- Closes the wearer's side of an exoskeleton's left thigh, from the knee up, over a drive.
- Datum: knee axis; x forward, y up, z outward from the leg frame's underside.
- Frame: M3 threads at (x, y) = (-44, 0), (4.5, 125) and (46.8, 125). Four 8 mm posts for a cuff pass through at x 4.5 and 46.8, y 101 and 141. The tips of the cuff's four M4 screws reach z = -4 at x ±10.5, y 89 and 153.
- Outer cover: meets this part at z = 19; its screws enter from the wearer's side at (56.7, 45), (-56.7, 50.5) and (56.7, 164).
- The shank's arm swings at z 30 to 42 in an opening of the outer cover, which runs from 21° below forward, round under the knee, to 38° above rearward. This part closes the opening up to z = 29 and carries a strip brush there; both stop at 32° above rearward, so the last 10 mm at the rear stay open.
- Upper cover: with the thigh at 420 mm, two of its screws are driven through this part at (±59.7, 315).
- Upper liner: 128 mm wide, inner face at z = -4. It telescopes into this part; its end moves between y 205 and 325. A cable socket's tab stands out 3.3 mm from its rear side, from z = 13 up; with the thigh shortest it lies at y 304 to 326.
- A clamping lever's 10 mm sleeve enters the front at y 248, z 10.
- A cable leaves the rear at y 114 to 128, z 8.5.
- With the thigh shortest, a cloth band lies at z = -14 above y = 272. Two screw heads on it reach z = -11.8 at (±15, 283).
- 60 a year.

This is a long thin shell full of local openings, different for each leg. Printed PA12 gives all of them without a tool; the wall is 2.2 mm.

Two widths are needed. Near the knee the shell is 119 to 122 mm wide with its face at z = -4, close to the frame. By y = 181 it has grown to 134 mm and dropped to z = -11, so that the upper liner slides inside with 0.8 mm at each side, and 3 mm stay free under the cloth band, but only 0.8 mm at its two screw heads. It ends at y = 330, which still laps the upper liner by 5 mm at the longest thigh. A lip at that end closes the gap to 0.6 mm.

The cover's screws sit in bosses at the very edge, where their heads' way breaks through the rounded side, so each way is notched open. The cuff's posts pass through 8.8 mm holes: the wearer's load goes to the frame and the shell carries none.

The model, in CadQuery:

```python
"""Left lower thigh liner.

Drawn from the knee axis with x forward, as for a right leg; at the end it is mirrored, so that forward is -x, and turned by -40 degrees about z for the printer.
"""

import math
import cadquery as cq

THIGH = 420
THIGH_RANGE = (370, 490)


def polar(radius, degrees):
    return (radius * math.cos(math.radians(degrees)), radius * math.sin(math.radians(degrees)))


def grid(xs, ys):
    return [(x, y) for x in xs for y in ys]


FRAME_W = 51
WALL_W = 9
RIB_X = 42.6
WALL_MID, RIB_MID = WALL_W / 2, (RIB_X + FRAME_W) / 2
ROD_Z = 10
BLOCK_Y = 255  # the motor block's near face
ROD_Y = BLOCK_Y - 7  # the thigh lever's stud, from the knee
RIM_Z, SLOT_Z = 19, (29, 43)
# rows of y, half width, face and edge radius
THIGH_UPPER_DARK = [(0, 64, -4, 11), (165, 64, -4, 11)]
THIGH_LOWER_DARK = [(0, 59.5, -4, 11), (36, 61, -4, 11), (167, 61, -4, 11), (181, 67, -11, 16), (330, 67, -11, 16)]
DARK_WALL = 2.2
BOSS_D = 8.2
BOSS_FOOT, HEAD_WAY, HEAD_NOTCH = 5, 5.9, 4.5  # a notch opens each cover screw's way to the side up to its boss, where 1.1 of wall stands beside it
COVER_BOSSES = {"hip": [(59.7, 28), (-59.7, 68), (59.7, 105), (-59.7, 105)], "knee": [(56.7, 45), (-56.7, 50.5), (56.7, 164)]}
COVER_HOLES = [(-44, 0), (WALL_MID, 125), (RIB_MID, 125)]  # dark cover to frame
HIP_SOCKET = 55
BOX_WIRE = [(114, 8.5), (128, 8.5)]
NEST = 40  # long covers lie at this angle across the printer's room
BRACKET_POST = 8
THIGH_CUFF = 121  # above the knee
CUFF_HOLES = grid((-10.5, 10.5), (-32, 32))
BRACKET_HOLES = grid((WALL_MID, RIB_MID), (101, 141))
CLEARANCE = {3: 3.4, 4: 4.5, 5: 5.5, 6: 6.6}
SINK = 2.24  # ISO 10642 head across, in diameters
ARM_SECTOR = (-218, -21)  # where the crank's arm leaves the cover


def pins(points, diameter, start, end):
    """Upright cylinders from start to end, for bosses and holes."""
    return cq.Workplane("XY", origin=(0, 0, start)).pushPoints(points).circle(diameter / 2).extrude(end - start)


def hull_section(row, inset, base):
    """A cover's section across y, from the base plane over two round edges."""
    y, width, face, edge = row
    w, r, top = width - inset, edge - inset, face + inset
    return (
        cq.Workplane("XZ", origin=(0, y, 0))
        .moveTo(w, base)
        .lineTo(w, top + r)
        .tangentArcPoint((w - r, top), relative=False)
        .lineTo(r - w, top)
        .tangentArcPoint((-w, top + r), relative=False)
        .lineTo(-w, base)
        .close()
    )


def hull(rows, inset=0, base=RIM_Z):
    """A cover's body: round about the joint, then blended from row to row."""
    _, width, face, edge = rows[0]
    w, r, top = width - inset, edge - inset, face + inset
    round_end = (
        cq.Workplane("XZ")
        .moveTo(0, base)
        .lineTo(w, base)
        .lineTo(w, top + r)
        .tangentArcPoint((w - r, top), relative=False)
        .lineTo(0, top)
        .close()
        .revolve(180, (0, 0, 0), (0, -1, 0))
    )
    pieces = [round_end.val()]
    for a, b in zip(rows, rows[1:]):
        if a[1:] == b[1:]:
            pieces.append(hull_section(a, inset, base).extrude(a[0] - b[0]).val())
            continue
        between = []
        for k in range(1, 6):
            t = k / 6
            s = t * t * (3 - 2 * t)
            between.append((a[0] + (b[0] - a[0]) * t, *(u + (v - u) * s for u, v in zip(a[1:], b[1:]))))
        pieces.append(cq.Solid.makeLoft([hull_section(row, inset, base).val() for row in (a, *between, b)]))
    return cq.Workplane("XY").newObject(pieces).combine(tol=1e-4)


end = THIGH_LOWER_DARK[-1]
bottom, width = THIGH_LOWER_DARK[0][2], THIGH_LOWER_DARK[0][1]

cover = hull(THIGH_LOWER_DARK).cut(hull(THIGH_LOWER_DARK, DARK_WALL, RIM_Z + 1))

# lip round the upper liner
lip = (
    hull_section((end[0] - 2.5, *end[1:]), 1, RIM_Z)
    .extrude(-2.5)
    .cut(hull_section((300, *THIGH_UPPER_DARK[0][1:]), -0.6, RIM_Z + 1).extrude(-40))
)
cover = cover.union(lip)

# the sill under the crank's arm
outer, inner = 2 * width - 0.2, 2 * (width - DARK_WALL) + 0.2
start, stop = ARM_SECTOR[0] + 6.4, ARM_SECTOR[1] - 0.4
sector = (
    cq.Workplane("XY", origin=(0, 0, RIM_Z))
    .polyline([(0, 0), *[polar(90, start + (stop - start) * k / 6) for k in range(7)]])
    .close()
    .extrude(SLOT_Z[0] - RIM_Z)
)
sill = (
    cq.Workplane("XY", origin=(0, 100, RIM_Z))
    .slot2D(200 + outer, outer, 90)
    .slot2D(200 + inner, inner, 90)
    .extrude(SLOT_Z[0] - RIM_Z)
    .intersect(sector)
)
cover = cover.union(sill)

# countersunk screws to the frame
mouth, throat = SINK * 3, CLEARANCE[3]
sink = cq.Solid.makeCone(mouth / 2, throat / 2, (mouth - throat) / 2)
sinks = (
    cq.Workplane("XY", origin=(0, 0, bottom))
    .pushPoints(COVER_HOLES)
    .eachpoint(lambda loc: sink.moved(loc), useLocalCoordinates=True)
)
cover = (
    cover.union(pins(COVER_HOLES, 9, bottom + 1, 0))
    .cut(pins(COVER_HOLES, throat, bottom, 0))
    .cut(sinks)
)

cover = cover.cut(pins(BRACKET_HOLES, BRACKET_POST + 0.8, bottom, 0))
cover = cover.cut(pins([(x, y + THIGH_CUFF) for x, y in CUFF_HOLES], 5, bottom, 0))  # for the tips of the cuff's screws

# cover screws
notches = (
    cq.Workplane("XY", origin=(0, 0, bottom))
    .pushPoints([(x + math.copysign(HEAD_WAY / 2, x), y) for x, y in COVER_BOSSES["knee"]])
    .slot2D(HEAD_WAY + HEAD_NOTCH, HEAD_NOTCH)
    .extrude(BOSS_FOOT - bottom)
)
cover = (
    cover.union(pins(COVER_BOSSES["knee"], BOSS_D, BOSS_FOOT, RIM_Z))
    .cut(pins(COVER_BOSSES["knee"], HEAD_WAY, bottom, RIM_Z - 3))
    .cut(notches)
    .cut(pins(COVER_BOSSES["knee"], 3.2, RIM_Z - 3, RIM_Z))
)

# bed of the thigh lever
bed = (
    cq.Workplane("YZ", origin=(end[1] - 1.5, ROD_Y - 28, ROD_Z))
    .rect(76, 16)
    .extrude(2.5)
    .edges("|X")
    .fillet(5)
)
stud_hole = cq.Workplane("YZ", origin=(55, ROD_Y, ROD_Z)).circle(11 / 2).extrude(20)
cover = cover.union(bed).cut(stud_hole)

(wire_start, wire_z), (wire_end, _) = BOX_WIRE
wire_slot = (
    cq.Workplane("YZ", origin=(-70, (wire_start + wire_end) / 2, wire_z))
    .slot2D(wire_end - wire_start + 10, 10)
    .extrude(15)
)
cover = cover.cut(wire_slot)

# the hip cable's tab enters here at the shortest thigh
tab_start, tab_end = THIGH_RANGE[0] - HIP_SOCKET - 12.5, end[0] + 5
tab_way = (
    cq.Workplane("YZ", origin=(-70, (tab_start + tab_end) / 2, RIM_Z - 1))
    .rect(tab_end - tab_start, 12)
    .extrude(15)
    .edges("|X")
    .fillet(2)
)
cover = cover.cut(tab_way)

cover = cover.cut(pins([(-x, THIGH - y) for x, y in COVER_BOSSES["hip"][2:]], 6.5, end[2], 5))  # the driver reaches the upper cover's screws here

result = cover.mirror("YZ").rotate((0, 0, 0), (0, 0, 1), -NEST)
```
